- Backs the foot of a centrifuge basket, where the shell has been bored thin, and is what the 8 kg basket stands on when off its machine.
- Shell: stainless 304, 306 mm outside. From its foot up to 23 mm only 2 mm of wall is left.
- Inside, a 3 mm floor is welded in, its rim between 20 and 23 mm above the foot.
- Drain holes in the shell start 23.5 mm above the foot and must stay open.
- The band goes on from below.
- Casing: 350 mm bore, with filtrate falling between.
- Spins at 3,000 rpm; meets water, ethanol and steam.
- Quantity: 60 a year.

The floor itself backs the thin wall from 20 to 23 mm, so the band need only cover the 20 mm beneath. That also keeps it 3.5 mm clear of the drain holes.

It is 3.95 mm thick, which with the 2 mm of shell makes about 6 mm at the foot. The outside comes to 314 mm and leaves 18 mm a side in the casing.

A strip of 304 is cut, rolled, butt welded, sized round and then bored to the shell, with 0.05 mm of play a side. It can be pushed on cold, because it is welded to the shell at both edges and needs no shrink. The upper edge of the bore enters first and has a 0.5 mm lead-in. The outer edges are bevelled, 1 mm above and 0.5 mm at the foot.

The model, in OpenSCAD:

```openscad
// Bottom band.

$fn = 360;

BORE_R = 150;
WALL = 3;  // the shell's full wall, above its thinned foot
SHELL_R = BORE_R + WALL;
FIT = 0.05;  // a side
BAND_H = 20;
BAND_R = 157;
BAND_BEVEL = 1;
EDGE = 0.5;

module section() {
    inner_r = SHELL_R + FIT;
    polygon([
        [inner_r, 0],
        [BAND_R - EDGE, 0],
        [BAND_R, EDGE],
        [BAND_R, BAND_H - BAND_BEVEL],
        [BAND_R - BAND_BEVEL, BAND_H],
        [inner_r + EDGE, BAND_H],
        [inner_r, BAND_H - EDGE]
    ]);
}

module band() {
    rotate_extrude() section();
}

band();
```
